Between two wrist joints of a robot arm, whose axes cross at right angles, this link carries the reducer of the joint before it and the motor of the joint after it; at two per arm, 300 are needed a year. Taking the outgoing axis and its reducer's inner-ring face as datum, that ring has a 36 mm pilot and eight M3 threads on 44 mm, its 73 mm barrel turns round the ring and ends 2.5 mm above the face, and above it stand a 23 mm seal, a 26 x 5 mm bearing, a motor housing with a 64 mm foot (four M2.5 on 59 mm) and a 68 mm sealed cap. The incoming axis runs 2.75 mm above the datum face, and its flanged reducer, 70 mm across with eight M3 screws on 64 mm, starts 95.55 mm from the outgoing axis and reaches 26.5 mm inward; the drives give up to 36 N m, a cable passes inside, and the arm is wiped down wet.

With the incoming axis almost in the plane of the outgoing seam, the link and the next barrel want the same space. I let the link overhang: half of its barrel's end is cut away as a saddle of 37.5 mm radius, which clears the 73 mm barrel by 1 mm and keeps the wrist short. The result is two crossed hollow cylinders with a cable path between them, which suits a cored sand casting in A356 with walls of about 3.5 mm. The mating faces are machined: a 70 mm bore with a screw ledge behind it on one axis, and on the other a 1.5 mm high spigot for the pilot, with the seal, bearing and motor seats in line above it. The 70 mm bore leaves only 1.4 mm of wall round the reducer, so the last 36 mm of the barrel's outside are milled true to it. The floor between spigot and motor is 7 mm thick, so that the eight screw heads can sink below the motor. The motor housing's four M2.5 threads run through into the seam, so their screws go in with threadlocker, which keeps the water out.

The part in build123d (millimetres):

```python
"""Wrist link."""

from collections import namedtuple
from dataclasses import dataclass
from math import cos, radians, sin
from build123d import *

WRIST_L = 98.3
CAST_WALL = 3.5
BLEND = 3


@dataclass(frozen=True)
class Module:
    name: str
    barrel: float  # outside of the links
    rim: float  # end of the motor cup
    cap_edge: float
    gear: float  # reducer: outside, length, outer ring's length and bolt circle
    gear_l: float
    ring_l: float
    ring_pcd: float
    hub: float  # inner ring: outside, bolt circle, pilot bore
    hub_pcd: float
    pilot: float
    screws: int
    ring_screw: float
    stator: float  # motor: outside, stack, stator bore, rotor bore
    stack: float
    air: float
    rotor_bore: float
    extra: float  # what lies behind the motor moves back by this
    collar: float  # height of a thick ring on the motor cup's floor that carries the motor housing; 0 in this link, which has none


LARGE = Module("Large", 92, 55.5, 2.5, 80, 26.5, 20.5, 74, 60, 54, 44, 12, 30, 68, 13, 44, 35, 5, 18)
SMALL = Module("Small", 73, 48.5, 4, 70, 23.5, 16.5, 64, 50, 44, 36, 8, 25, 50, 8, 35, 26, 0, 0)
CUP_FACE, BARREL_FACE = 3, 2.5  # the two links' faces at a seam
SEAM = (CUP_FACE + BARREL_FACE) / 2
BAND_W, BAND_SEAT, BAND_TOP = 26, 89, 7.5
SADDLE_R, SADDLE_TIP = 37.5, 16
WRIST_TRUED = 36  # this much of a wrist barrel's outside is milled true to its reducer's bore
SPIGOT_H, FLOOR_Z, CAST_FLOOR_Z, PILOT_Z, HUB_SCREW_Z = 1.5, 7, 8.5, 10.5, 3.8
BEARING_D = 26
BEARING_Z = 2.5
SEAL_D = 23
SEAL_W = 3
THROAT_D = 20
FLANGE_T = 3
LEDGE_L = 10
COLLAR_THREAD = 5.5
CLUTCH_THREAD = 16
SLIP_THREAD = 10
CAP_BORE_L = 11.5
CAP_CATCH = 8.5
CAP_GROOVE_W = 3
CAP_GROOVE = 0.7
CAP_RIM = 2.5
SOCKET_THREAD = 8
FINE = {SLIP_THREAD: 0.5, CLUTCH_THREAD: 0.5, SOCKET_THREAD: 0.5}
PITCH = {2: 0.4, 2.5: 0.45, 3: 0.5, 4: 0.7, 5: 0.8, 6: 1, **FINE}
HERE, CUT, CENTRE = Location(), Mode.SUBTRACT, ((0, 0),)
UP, DOWN = Vector(0, 0, 1), Vector(0, 0, -1)


def frame(origin, z, x=None):
    return Plane(origin, x_dir=x, z_dir=z).location


def point(at, *p):
    return (at * Pos(*p)).position


def way(at, *v):
    return point(at, *v) - at.position


def polar(r, angle):
    return r * cos(radians(angle)), r * sin(radians(angle))


def bolt_circle(d, count, first=0):
    return [polar(d / 2, first + 360 * k / count) for k in range(count)]


def outline(points):
    """A sketch through corners (x, y) or (x, y, radius)."""
    with BuildSketch() as sketch:
        Polygon(*[p[:2] for p in points], align=None)
        for x, y, r in (p for p in points if len(p) == 3):
            fillet(sketch.vertices().sort_by_distance((x, y, 0))[0], r)
    return sketch.sketch


def rectangle(w, h, r=0, spots=CENTRE):
    with BuildSketch() as sketch:
        with Locations(*spots):
            RectangleRounded(w, h, r) if r else Rectangle(w, h)
    return sketch.sketch


def circles(d, spots=CENTRE, bore=0):
    with BuildSketch() as sketch:
        with Locations(*spots):
            Circle(d / 2)
            if bore:
                Circle(bore / 2, mode=CUT)
    return sketch.sketch


def pad(sketch, z0, z1, mode=Mode.ADD, at=HERE):
    """Extrudes a sketch from z0 to z1 of a frame."""
    extrude(at * Pos(0, 0, z0) * sketch, z1 - z0, dir=way(at, UP), mode=mode)


def spin(profile, mode=Mode.ADD, at=HERE):
    """Revolves corners (radius, z) about the z axis of a frame."""
    revolve(at * Plane.XZ.location * outline(profile), Axis.Z.located(at), mode=mode)


Drilling = namedtuple("Drilling", "at along d depth kind sink")


def holes(d, spots, z0, z1, kind="plain", at=HERE, sink=0):
    return [Drilling(point(at, x, y, z0), way(at, UP if z1 > z0 else DOWN), d, abs(z1 - z0), kind, sink) for x, y in spots]


def drill(table):
    tools = []
    for h in table:
        mouth = Plane(h.at - h.along * 0.4, z_dir=h.along)
        tool = Solid.make_cylinder(h.d / 2, h.depth + 0.4, mouth)
        if h.kind == "blind tap":
            tool += Solid.make_cylinder((h.d - PITCH[h.d]) / 2, h.depth + 0.4 + 3 * PITCH[h.d], mouth)
        if h.sink:
            tool += Solid.make_cone(h.sink / 2 + 0.4, h.d / 4, h.sink / 2 + 0.4 - h.d / 4, mouth)
        tools.append(tool)
    add(tools, mode=CUT)


WRIST_IN = frame((SEAM - WRIST_L, 0, SEAM), (-1, 0, 0), DOWN)


def can_d(m):
    return m.stator + 4


def can_foot_d(m):
    return m.stator + 14


def can_seat(m):
    return FLOOR_Z + m.collar


def can_screws(m):
    return bolt_circle(m.stator + 9, 4, 45)


def hub_screws(m):
    return bolt_circle(m.hub_pcd, m.screws, 0 if m is LARGE else 22.5)


def ring_screws(m):
    return bolt_circle(m.ring_pcd, m.screws, 180 / m.screws)


def ledge_z(m):
    return -m.gear_l - FLANGE_T


def cup_nose(m, stock=0):
    """The machined end of a motor cup, from the axis to the barrel: spigot, boss and seam face."""
    pilot, boss, r = m.pilot / 2 - 0.01 + stock, m.hub / 2 + stock, m.barrel / 2
    nose = [(0, -SPIGOT_H - stock), (pilot, -SPIGOT_H - stock), (pilot, -stock), (boss, -stock), (boss, CUP_FACE - stock)]
    if m is LARGE and not stock:
        return nose + [(BAND_SEAT / 2 - 0.5, CUP_FACE), (BAND_SEAT / 2 - 0.5, BAND_TOP + 0.4), (r, BAND_TOP + 0.4)]
    return nose + [(r, CUP_FACE - stock)]


def cup_skin(m, stock, at=HERE):
    spin(cup_nose(m, stock) + [(m.barrel / 2, m.rim + stock), (0, m.rim + stock)], at=at)


def cup_floor(m):
    """The cored floor of a motor cup, its collar, and a step round that into which the motor housing's pilot is bored."""
    bore, step, seat, top = can_d(m) / 2 - 1.5, can_foot_d(m) / 2 - 1.5, CAST_FLOOR_Z + m.collar, PILOT_Z + m.collar
    collar = [(bore, CAST_FLOOR_Z, BLEND), (bore, seat)] if m.collar else []
    return [(0, -6), (8, -6), (8, CAST_FLOOR_Z), *collar, (step - 1, seat), (step, top), (m.barrel / 2 - CAST_WALL, top)]


def cup_room(m, at=HERE):
    spin(cup_floor(m) + [(m.barrel / 2 - CAST_WALL, m.rim + 5), (0, m.rim + 5)], at=at)


def barrel_mouth(m, stock, r=None):
    """The end of a barrel that takes a reducer, from the outside to the axis."""
    r = r or m.barrel / 2
    if m is LARGE and not stock:
        return [(r, BAND_TOP - BAND_W), (BAND_SEAT / 2, BAND_TOP - BAND_W), (BAND_SEAT / 2, BARREL_FACE), (0, BARREL_FACE)]
    return [(r, BARREL_FACE + stock), (0, BARREL_FACE + stock)]


def barrel_room(m, r):
    """The cored room behind a reducer, from its full radius over the screw ledge and out of the mouth."""
    ledge, bore, z = m.ring_pcd / 2 - 3.2, m.gear / 2 - 2, ledge_z(m)
    return [(r, z - LEDGE_L - 6), (ledge, z - LEDGE_L), (ledge, z + 1.5), (bore, z + 1.5), (bore, 8), (0, 8)]


def cut_motor_seat(m, at=HERE):
    """Seats of the shaft seal, the front bearing and the motor housing, and the pockets of the hub screws."""
    seal, bearing, foot, top = SEAL_D / 2, BEARING_D / 2, can_foot_d(m) / 2, PILOT_Z + m.collar + 1
    collar = [(can_d(m) / 2, FLOOR_Z), (can_d(m) / 2, can_seat(m))] if m.collar else []
    spin([(0, -3), (THROAT_D / 2, -3), (THROAT_D / 2, BEARING_Z - SEAL_W), (seal, BEARING_Z - SEAL_W), (seal, BEARING_Z), (bearing, BEARING_Z),
          (bearing, FLOOR_Z - 0.3), (bearing + 0.3, FLOOR_Z), *collar, (foot, can_seat(m)), (foot, top), (0, top)], CUT, at)
    pad(circles(6, hub_screws(m)), HUB_SCREW_Z, FLOOR_Z, CUT, at)


def cut_cap_seat(m, rim, at=HERE):
    """Bore for a cap's O-ring, with the groove that its hooks snap into."""
    pad(circles(m.barrel - 2 * CAP_RIM), rim - CAP_BORE_L, rim, CUT, at)
    pad(circles(m.barrel - 2 * CAP_RIM + 2 * CAP_GROOVE), rim - CAP_CATCH - CAP_GROOVE_W, rim - CAP_CATCH, CUT, at)
    lead_in(m.barrel - 2 * CAP_RIM, rim, at)


def cut_gear_seat(m, at=HERE):
    pad(circles(m.gear), ledge_z(m), BARREL_FACE, CUT, at)
    lead_in(m.gear, BARREL_FACE, at)


def lead_in(d, z, at=HERE, size=0.4):
    spin([(0, z - size - 1), (d / 2 - 1, z - size - 1), (d / 2 + size, z), (0, z)], CUT, at)


def cup_holes(m, at=HERE):
    threads = (can_seat(m), can_seat(m) - COLLAR_THREAD, "blind tap") if m.collar else (CUP_FACE, FLOOR_Z, "tap")
    return holes(3.4, hub_screws(m), 0, HUB_SCREW_Z, at=at) + holes(2.5, can_screws(m), *threads, at)


def ledge_holes(m, at=HERE):
    return holes(3, ring_screws(m), ledge_z(m), ledge_z(m) - 7.5, "blind tap", at)


def cut_saddle(at, grow=0, rise=0):
    """Room in which the next wrist barrel turns."""
    pad(circles(2 * (SADDLE_R + grow)), -60, CUP_FACE + rise, CUT, at)
    pad(rectangle(2 * (SADDLE_TIP + grow), 100), -60, CUP_FACE + rise, CUT, at)


def wrist_link_skin(stock=0):
    r = SMALL.barrel / 2 - 0.1
    with BuildPart() as skin:
        trued = [(r, 1 - WRIST_TRUED), (r + stock, 3 - WRIST_TRUED)] if stock else []
        spin([(0, SEAM - WRIST_L), (r, SEAM - WRIST_L)] + trued + barrel_mouth(SMALL, stock, r + stock), at=WRIST_IN)
        cut_saddle(HERE, -stock, -stock)
        cup_skin(SMALL, stock)
    return skin.part


def wrist_link_room():
    r = SMALL.barrel / 2 - CAST_WALL - 0.3
    with BuildPart() as room:
        spin([(0, SEAM - WRIST_L), (r, SEAM - WRIST_L)] + barrel_room(SMALL, r), at=WRIST_IN)
        cut_saddle(HERE, CAST_WALL, CAST_FLOOR_Z + 1 - CUP_FACE)
        cup_room(SMALL)
    return room.part


def wrist_link_holes():
    return ledge_holes(SMALL, WRIST_IN) + cup_holes(SMALL)


with BuildPart() as link:
    add(wrist_link_skin())
    add(wrist_link_room(), mode=CUT)
    cut_gear_seat(SMALL, WRIST_IN)
    cut_motor_seat(SMALL)
    cut_cap_seat(SMALL, SMALL.rim)
    drill(wrist_link_holes())

result = link.part
```
